The lower bearing of a turbomolecular pump lives on 5 ml of diester oil, soaked into a pack of felts. Design the container that brings this pack in and out as one unit at the yearly service, from below. Sizes in mm, z up from the top of the chamber's cover, on which the container stands.

- Oil chamber: bore 39, ceiling at z 11.5.
- Felt pack: 36.5 across, 11 high when free. It must be held tightly at its edge and pressed lightly against the ceiling.
- Oil nut: spins at 60,000 rpm in the middle of the pack. Its tip, 9 across, ends at z 2.5.
- Cover: has a pocket in its top, 16 across and 4.5 deep. With the cover off, fingers or pliers must be able to pull the container down.

It works at 4 mbar and up to 70 °C. New pumps need 1,500 a year.

A thin round cup does this, injection-moulded in PPS with 40% glass. PPS withstands diester oil at 70 °C and gives off little gas in vacuum.

- **Wall and floor, 1.2 mm.** They are equally thick, so they shrink alike. The floor stays 1.3 mm below the spinning tip.
- **Outside.** It grows from 38 mm at the floor to 38.4 mm at the rim by 1° of draft, which leaves 0.3 mm to the 39 mm bore.
- **Inside.** The same draft takes it from 35.6 to about 35.9 mm. The 36.5 mm felts are tight at every level and come out with the cup.
- **Height, 11.2 mm.** The rim ends 0.3 mm below the ceiling, so the felts touch it and the cup does not.
- **Rib under the floor, 13 x 1.6 x 4 mm.** This is the grip for pulling. It fits the cover's pocket at any angle, with 0.5 mm below it. Radii of 0.5 mm at its root and in the cup's corner soften the notches. The plastic is about 2 mm thick at this root and shrinks more there, so the floor may sink slightly above the rib. This does no harm, as it only adds to the gap under the nut's tip.

The part in FreeCAD (millimetres):

```python
"""Oil cup."""

import math

import FreeCAD as App
import Part
from FreeCAD import Vector

EDGE = 0.5
CUP_D = 38
CUP_H = 11.2
CUP_WALL = 1.2
CUP_DRAFT = 1
RIB_L = 13
RIB_T = 1.6
RIB_H = 4


def rectangle(length, width, z):
    x, y = length / 2, width / 2
    return Part.makePolygon([
        Vector(-x, -y, z),
        Vector(x, -y, z),
        Vector(x, y, z),
        Vector(-x, y, z),
        Vector(-x, -y, z),
    ])


slope = math.tan(math.radians(CUP_DRAFT))

r = CUP_D / 2
cup = Part.makeCone(r, r + CUP_H * slope, CUP_H)
r = CUP_D / 2 - CUP_WALL
cup = cup.cut(Part.makeCone(r, r + CUP_H * slope, CUP_H, Vector(0, 0, CUP_WALL)))

# outer and inner edge of the floor
floor_edges = [
    e for e in cup.Edges
    if isinstance(e.Curve, Part.Circle) and e.CenterOfMass.z < CUP_WALL + 0.01
]
cup = cup.makeFillet(EDGE, floor_edges)

# the rib by which it is pulled out
inset = 2 * RIB_H * slope
rib = Part.makeLoft(
    [rectangle(RIB_L, RIB_T, 0), rectangle(RIB_L - inset, RIB_T - inset, -RIB_H)],
    True,
    True,
)
cup = cup.fuse(rib).removeSplitter()

# foot of the rib, on the underside of the cup
rib_edges = [
    e for e in cup.Edges
    if abs(e.CenterOfMass.z) < 0.001 and e.Length < RIB_L + 0.01
]
result = cup.makeFillet(EDGE, rib_edges)
Part.show(result)
```
